- Carries a delivery robot's electronics and bin, and holds its covers. Datum: floor, base's middle, y rearward, mm.
- Rests at z = 184 on M6 posts (±112, -120), (±151, 102) and a gusset tapped M4 at (±48, -100), (±48, -64).
- Uprights fill x ±70, y -145 to -115.
- Boards, on press-in standoffs (4.2 holes, 5 from the edges): 156 x 100 at (0, 112); 62 x 106 at (±119, -59); 62 x 76 at (112, 62).
- M4 screws from above: bin (±78, -22), (±88, 112); computer (±52, ±51); speakers (±151, -1), (±151, 51).
- Covers, M4: x ±136, y -145, z 149.5, and z 167 from behind; x ±97, y 200, z 120 and 166; sides y -37, x ±183.1 at z 70 and ±181.8 at z 160, leaning 0.8°.
- Motor leads: 24 mm grommets at (±115, 8).
- Battery below, x ±80, z 80.5 to 176.5, slides out rearward between the rear ears; its cradle reaches z 183.1.
- Load: bin 98 N; through uprights (feet at z 76) and gusset, a push along y of 100 N on the upper tray, z 812, or of 150 N on the stop button, z 1008. 3,000 yearly.

Nearly every neighbour wants a thread, and the covers want theirs on upright faces. One sheet of S235 does both: laser-cut, with six ears bent down, tapped and zinc plated. The ears replace six brackets and their screws, and keep the covers' positions tied to one part.

Threads set the thickness. An M4 thread in 4 mm of steel has 5.7 turns; in 2 mm it would have fewer than three. Strength follows easily: 98 N in the middle of the 222 mm between front and rear posts, on a strip 200 mm wide, gives 10 MPa and about 0.1 mm of sag. The gusset also ties the column to the deck. If the uprights' feet gave no hold, the push on the stop button, the worse of the two, would put 150 x 932 / 108, or about 1,300 N, into the sheet along its plane: 325 N at each of the four gusset screws, or 20 MPa on 4 x 4 mm.

The plate stops 3 mm behind the uprights and passes them on both sides, where the front ears bend down flush with the uprights' front faces. Those and the rear ears are 28 mm wide. The side ears are 34 mm wide and reach down to z = 60, past their lower screws.

The part in CadQuery (millimetres):

```python
"""Deck."""

import math
import cadquery as cq

GRILLE_Y = 25
POSTS = ((-112, -120), (112, -120), (-151, 102), (151, 102))
UPRIGHT_Y = -130
UPRIGHT_SIZE = (50, 30)
UPRIGHT_FRONT = UPRIGHT_Y - UPRIGHT_SIZE[1] / 2
UPRIGHT_REAR = UPRIGHT_Y + UPRIGHT_SIZE[1] / 2
GUSSET_TOP_SCREWS = [(x, y) for x in (-48, 48) for y in (-100, -64)]
NOSE_Z = 149.5
DECK_Z = 184
THICK_SHEET = 4
DECK_HALF = 166
DECK_REAR = 200
FRONT_EAR_X, FRONT_EAR_Z, REAR_EAR_X, REAR_EAR_Z, EAR_WIDE = 136, 167, 97, (120, 166), 28
SIDE_EAR_X = 181.5
SIDE_EAR_Y = (-60, -26)
SIDE_EAR_LEAN = 0.8
SIDE_SCREW_Y = -37
SIDE_SCREW_Z = (70, 160)
DECK_HOLES, DECK_HOLE_D = ((-115, 8), (115, 8)), 24
BIN_SCREWS = ((-78, -22), (78, -22), (-88, 112), (88, 112))
COMPUTER_Y = 0
COMPUTER_SCREWS = [(x, COMPUTER_Y + y) for x in (-52, 52) for y in (-51, 51)]
SPEAKER_X, SPEAKER_SCREWS = 158, (-26, 26)
BOARD_EDGE = 5
POWER_BOARD_AT, POWER_BOARD_SIZE = (0, 112), (156, 100)
DRIVER_AT, DRIVER_SIZE = ((-119, -59), (119, -59)), (62, 106)
MOTION_AT, MOTION_SIZE = (112, 62), (62, 76)
SIDES = (-1, 1)
REAR_SCREWS = [(s * REAR_EAR_X, z) for z in REAR_EAR_Z for s in SIDES]


def tan(degrees):
    return math.tan(math.radians(degrees))


def corners(size, at=(0, 0)):
    """A board's four mounting holes."""
    return [(at[0] + i * (size[0] / 2 - BOARD_EDGE), at[1] + j * (size[1] / 2 - BOARD_EDGE)) for i in SIDES for j in SIDES]


def bent(work, points, thickness, width, both=False):
    """A sheet with two bends at its top, whose middle runs through the points; the inside radius is one thickness."""
    line = [cq.Vector(*p) for p in points]
    ways = [(b - a).normalized() for a, b in zip(line, line[1:])]
    lefts = [cq.Vector(-w.y, w.x) for w in ways]
    mitres = [lefts[0], *((p + q) * (1 / (1 + p.dot(q))) for p, q in zip(lefts, lefts[1:])), lefts[-1]]
    right = [p - m * (thickness / 2) for p, m in zip(line, mitres)]
    left = [p + m * (thickness / 2) for p, m in zip(line, mitres)]
    along = cq.selectors.ParallelDirSelector(work.plane.zDir)
    return (
        work.polyline(right + left[::-1]).close().extrude(width, both=both)
        .edges(along).edges(">>Z[-2]").fillet(thickness)
        .edges(along).edges(">Z").fillet(2 * thickness)
    )


def plan(points, radius, height=400):
    """An outline that is symmetric about x = 0, from its right half, drawn out along z."""
    outline = points + [(-x, y) for x, y in points[::-1]]
    return cq.Workplane("XY").polyline(outline).close().extrude(height).edges("|Z").fillet(radius)


def board_spots():
    return corners(POWER_BOARD_SIZE, POWER_BOARD_AT) + [p for at in DRIVER_AT for p in corners(DRIVER_SIZE, at)] + corners(MOTION_SIZE, MOTION_AT)


def speaker_spots():
    return [(s * (SPEAKER_X - 7), GRILLE_Y + y) for s in SIDES for y in SPEAKER_SCREWS]


t, ear = THICK_SHEET, EAR_WIDE / 2
front, rear, level = UPRIGHT_FRONT + t / 2, DECK_REAR - t / 2, DECK_Z + t / 2
lean = tan(SIDE_EAR_LEAN)

# the deck with its front and rear ears
deck = bent(
    cq.Workplane("YZ"),
    [(front, NOSE_Z - 9), (front, level), (rear, level), (rear, REAR_EAR_Z[0] - 10)],
    t, DECK_HALF + 1, both=True,
)
deck = deck.intersect(plan([
    (76, UPRIGHT_REAR + 3), (76, -134), (FRONT_EAR_X - ear, -134), (FRONT_EAR_X - ear, -160),
    (FRONT_EAR_X + ear, -160), (FRONT_EAR_X + ear, -132), (DECK_HALF, -110), (DECK_HALF, 102),
    (148, 148), (REAR_EAR_X + ear, DECK_REAR - 13), (REAR_EAR_X + ear, 220),
    (REAR_EAR_X - ear, 220), (REAR_EAR_X - ear, 170),
], 3))

# the side ears
low = SIDE_SCREW_Z[0] - 10
side = [(SIDE_EAR_X - t / 2 + (DECK_Z - z) * lean, z) for z in (level, low)]
deck = deck.union(bent(
    cq.Workplane("XZ", origin=(0, SIDE_EAR_Y[1], 0)),
    [(-x, z) for x, z in side[::-1]] + side,
    t, SIDE_EAR_Y[1] - SIDE_EAR_Y[0],
))
for s in SIDES:
    for z in SIDE_SCREW_Z:
        place = cq.Plane(
            origin=(s * (SIDE_EAR_X + (DECK_Z - z) * lean), SIDE_SCREW_Y, z),
            xDir=(0, 1, 0),
            normal=(s, 0, lean),
        )
        deck = deck.cut(cq.Workplane(place).circle(4 / 2).extrude(t + 1, both=True))

# holes in the top
for spots, d in (
    (POSTS, 6.6), (GUSSET_TOP_SCREWS, 4.5), (DECK_HOLES, DECK_HOLE_D), (board_spots(), 4.2),
    (BIN_SCREWS, 4), (COMPUTER_SCREWS, 4), (speaker_spots(), 4),
):
    deck = deck.cut(cq.Workplane("XY", origin=(0, 0, DECK_Z)).pushPoints(spots).circle(d / 2).extrude(t))

# holes in the front and rear ears
for z, d in ((NOSE_Z, 4), (FRONT_EAR_Z, 4.5)):
    deck = deck.cut(
        cq.Workplane("XZ", origin=(0, UPRIGHT_FRONT, 0))
        .pushPoints([(s * FRONT_EAR_X, z) for s in SIDES]).circle(d / 2).extrude(-t)
    )
deck = deck.cut(cq.Workplane("XZ", origin=(0, DECK_REAR, 0)).pushPoints(REAR_SCREWS).circle(4 / 2).extrude(t))

result = deck
```
